The pad grips the back of a 300 mm silicon wafer on a robot's blade. The wafer may touch nothing else, and no metal.

It sits in a round pocket in the blade, 50.2 mm across. The pocket's floor is the datum; the blade's top is 0.9 mm above it, and the wafer must lie 1.2 mm above it, flat. The pocket has a 2 mm vacuum port 8.5 mm from the centre toward the wrist, and four M1.6 threads on 21.5 mm radius at 45°.

The supply gives -80 kPa. The wafer weighs 0.13 kg and pulls sideways with up to 5 N when the arm swings. The pad must be airtight against the pocket and shed no particles. We use 250 a year, and spares.

I mill the pad from 2 mm PPSU sheet: a polymer, so no metal meets the wafer, and at this number a mould wouldn't pay. All ribs are cut in one set-up, which puts their tops in one plane.

The disc is 50 mm across and 1 mm thick, with ribs 0.2 mm high on it. That brings the wafer to 1.2 mm, 0.3 mm clear of the blade. The outer rib, 36 × 33 mm, is unbroken and seals. Two inner ribs, 27 and 11 mm across, carry the wafer so that it isn't drawn down in the middle. A 2.6 mm gap in each lets the vacuum pass, and the port opens between them.

The sealed circle pulls 855 mm² × 0.08 MPa = 68 N. Against 5 N sideways, a friction coefficient of 0.08 is enough. The ribs press with about 0.2 MPa.

Epoxy under the disc seals it. Four countersunk M1.6 screws hold it outside the sealing rib, where they can't leak.

The model, in OpenSCAD:

```openscad
// Vacuum pad.

$fn = 96;
eps = 0.01;

CLEARANCE = 1.8;
SUNK_HEAD = 2.24;  // ISO 10642, in diameters

PAD_D = 50;
PAD_T = 1;
PAD_RIB = 0.2;
PAD_BOLT_R = 21.5;
PAD_SCREW_D = 1.6;
PAD_RINGS = [[36, 33], [27, 24], [11, 8]];
PAD_PORT = -8.5;
PORT_D = 2;
PAD_VENT_W = 2.6;

module countersunk_hole(d, drill, depth) {
    head = SUNK_HEAD * d / 2;
    sink = head - drill / 2;
    translate([0, 0, -depth - eps])
        cylinder(d = drill, h = depth + 2 * eps);
    translate([0, 0, -sink])
        cylinder(r1 = drill / 2, r2 = head + eps, h = sink + eps);
}

// The outer rib seals on the wafer; the inner ones carry it, and the vacuum passes through gaps in them.
module pad_ribs() {
    vent_l = PAD_RINGS[1][0] / 2 + 1;
    difference() {
        for (ring = PAD_RINGS)
            difference() {
                circle(d = ring[0]);
                circle(d = ring[1]);
            }
        translate([-vent_l, -PAD_VENT_W / 2])
            square([vent_l, PAD_VENT_W]);
    }
}

difference() {
    union() {
        cylinder(d = PAD_D, h = PAD_T);
        translate([0, 0, PAD_T - eps])
            linear_extrude(PAD_RIB + eps)
                pad_ribs();
    }
    for (angle = [45 : 90 : 315])
        rotate([0, 0, angle])
            translate([PAD_BOLT_R, 0, PAD_T])
                countersunk_hole(PAD_SCREW_D, CLEARANCE, PAD_T);
    translate([PAD_PORT, 0, -eps])
        cylinder(d = PORT_D, h = PAD_T + 2 * eps);
}
```
